- Job: the lower of two parallel plates that tie a spraying drone's front arms, side rails and front legs together and stop the frame twisting.
- Datum: x from the centreline, y forward from the aircraft's middle, in mm.
- Arm hinge pins, 10 mm: (±175.9, 131.0).
- Arm stops: M5 at (±147.8, 168.6) and (±138.5, 180.4); 3 mm dowels at (±139.6, 171.8) and (±146.7, 177.3), whose spacing varies by ±0.06.
- Rails: M5 at (±116, 141) and (±116, 193). Legs: M6 at (±118.8, 214).
- Two upright cross trusses at y = 138 and 222: M4 at x = ±15.3, ±46, ±76.7.
- Hung below on M3: pump at x = -54 and -14, y = 150 and 214; meter at (36, 212) and (88, 212); shell at (±92, 166) and (±48, 288).
- Cover, M3: (±59, 319) from above, (±122, 252) through.
- Taped on top: CAN hub, 72 x 38, at (0, 271); power module, 56 x 22, at (0, 312).
- Leads pass down through the plate: to pump, meter and camera at x = -47 to 53, y = 237 to 241; to radars and antennas near (-83, 261), (-92, 256) and (80, 248).
- Load: each arm pulls outward with 1.6 kN, 38° from x.
- Crop chemicals, rinse water. 500 a year.

The plate works in its own plane, so flat 3 mm 6061-T6 is enough, cut by laser and anodised.

The hinge holes are the first place to check. A 9.2 mm radius round the 10 mm hole leaves 4.2 mm of metal on each side: 1,600 N / (2 × 4.2 × 3) = 63 MPa, well under the 240 MPa yield.

Between the trusses, five triangular windows leave diagonals 8 mm wide. These carry the shear that twisting causes, which a row of square windows would do only by bending. Ahead of the front truss, where load is low, eight rounded windows save weight, and the three rearmost also pass the leads.

Hinge and dowel holes are reamed in one jig, so both arms stand true to each other. The dowel holes are 3.06 mm, because dowels and holes at the same size would bind with ±0.06 of scatter. Screws into stops, rails, legs and trusses pass through clearance holes. The pump, meter and shell use M3 threads tapped in the plate, which saves loose nuts.

The model, in CadQuery:

```python
"""Nose lower plate."""

import math
import cadquery as cq

ARM_ANGLE = 38
ARM_ROOT = (167, 157)  # where an arm's axis leaves the body
FRONT_Z = 360
GAP, PLATE = 56, 3  # two plates and the room between them make a bulkhead
DECK = GAP / 2 + PLATE
BULKHEAD_Y = 128
RAIL_X = 116
RAIL_W = 12
RAIL_SCREWS_Y = (141, 193)
WEB_HALF = 96
WEB_BAYS = 6
WEB_POST = 4
NOSE_WEBS_Y = (138, 222)  # with the two plates they close a box, which keeps the frame from twisting
PIVOT = (-9, -26)  # hinge pin in the arm's frame
LUG_R = 9
PIN_D = 10
STOP_SIDE = 42
STOP_SCREWS, STOP_DOWELS, DOWEL_D = [(-8, 21), (-8, 36)], [(-12.5, 28.5), (-3.5, 28.5)], 3
DOWEL_SLIP = 0.06  # the dowels are pressed into the arm stops, and are a slip fit in the plate
NOTCH_X = 99  # the tubs are open from here outward, for rails, cables and hinges
NOSE_COVER_SCREWS = [(59, 319), (122, 252)]
NOSE_TUB_SCREWS = [(92, 166), (48, 288)]
LEG_X = 165
LEG_SPLAY = 8
LEG_TOP = (LEG_X - (FRONT_Z - DECK) * math.tan(math.radians(LEG_SPLAY)), 214)
PUMP_AT, METER_AT = (-34, 182), (62, 212)  # both hang under the nose, so that no liquid enters it
PUMP_SCREWS = [(PUMP_AT[0] + x, PUMP_AT[1] + y) for x in (-20, 20) for y in (-32, 32)]
METER_SCREWS = [(METER_AT[0] + x, METER_AT[1]) for x in (-26, 26)]
CLEAR = {3: 3.4, 4: 4.5, 5: 5.5, 6: 6.6}


def sin(angle):
    return math.sin(math.radians(angle))


def cos(angle):
    return math.cos(math.radians(angle))


def both_sides(points):
    return [(s * p[0], *p[1:]) for p in points for s in (1, -1)]


def closed(half):
    """The whole outline from its right half."""
    return [*half, *[(-p[0], *p[1:]) for p in half[::-1] if p[0]]]


def in_plan(x, y):
    """Where a point of the front right arm's frame lies in the body."""
    return (ARM_ROOT[0] + x * cos(ARM_ANGLE) - y * sin(ARM_ANGLE), ARM_ROOT[1] + x * sin(ARM_ANGLE) + y * cos(ARM_ANGLE))


HINGE = in_plan(*PIVOT)


def truss_windows(half, low, high, bays, diagonal):
    """The triangles between the diagonals of a truss, with a half one at each end."""
    bay = 2 * half / bays
    slant = diagonal / 2 * math.hypot(bay, high - low) / (high - low)
    for k in range(bays + 1):
        x, (tip, base) = k * bay - half, (low, high)[::(-1) ** k]
        left, right = x - (bay - slant) * (k > 0), x + (bay - slant) * (k < bays)
        yield [(left, base), (right, base), (x, tip + (base - tip) * slant / bay)]


WEB_SCREWS_X = [(WEB_HALF - WEB_POST) * ((2 * k + 1) / WEB_BAYS - 1) for k in range(WEB_BAYS)]

PLATE_EAR = [(146, 129), in_plan(PIVOT[0] - LUG_R, PIVOT[1]), in_plan(0, PIVOT[1]), in_plan(0, STOP_SIDE - 2), (133, 196)]
NOSE_CORNER = [(NOTCH_X + 0.5, 133), (NOTCH_X + 0.5, BULKHEAD_Y)]
BOX_WINDOWS, BOX_WINDOW_R = (84, 156, 205, 4, 8), 4  # between the webs the nose plates are trusses too
BOX_SCREWS = [(x, y, 4) for y in NOSE_WEBS_Y for x in WEB_SCREWS_X]
RIM = [*NOSE_CORNER, (RAIL_X + RAIL_W / 2, BULKHEAD_Y), *PLATE_EAR, (131, 256), (77, 304), (64, 317), (64, 324), (57, 327)]
WINDOWS = [(0, 241, 130, 18), (0, 272, 52, 26), *both_sides([(90, 254, 36, 36), (53, 267, 24, 22), (42, 306, 20, 18)])]

# holes as (x, y, size)
clear = [
    *both_sides([
        *((RAIL_X, y, 5) for y in RAIL_SCREWS_Y),
        (*LEG_TOP, 6),
        *((*in_plan(*p), 5) for p in STOP_SCREWS),
        (*NOSE_COVER_SCREWS[1], 3),
    ]),
    *BOX_SCREWS,
]
tapped = [
    *both_sides([(x, y, 3) for x, y in [NOSE_COVER_SCREWS[0], *NOSE_TUB_SCREWS]]),
    *((x, y, 3) for x, y in PUMP_SCREWS + METER_SCREWS),
]
# The holes for the hinge pins and the arm stops' dowels are reamed in one jig.
reamed = both_sides([(*HINGE, PIN_D), *((*in_plan(*p), DOWEL_D + DOWEL_SLIP) for p in STOP_DOWELS)])

plate = cq.Workplane("XY").polyline(closed(RIM)).close().extrude(PLATE)
plate = plate.union(cq.Workplane("XY").pushPoints(both_sides([HINGE])).circle(LUG_R + 0.2).extrude(PLATE))

for triangle in truss_windows(*BOX_WINDOWS):
    plate = plate.cut(cq.Workplane("XY").polyline(triangle).close().extrude(PLATE).edges("|Z").fillet(BOX_WINDOW_R))

for x, y, w, d in WINDOWS:
    plate = plate.cut(cq.Workplane("XY").center(x, y).rect(w, d).extrude(PLATE).edges("|Z").fillet(8))

holes = cq.Workplane("XY")
for x, y, d in [*((x, y, CLEAR[d]) for x, y, d in clear), *tapped, *reamed]:
    holes = holes.moveTo(x, y).circle(d / 2)
plate = plate.cut(holes.extrude(PLATE))

result = plate
```
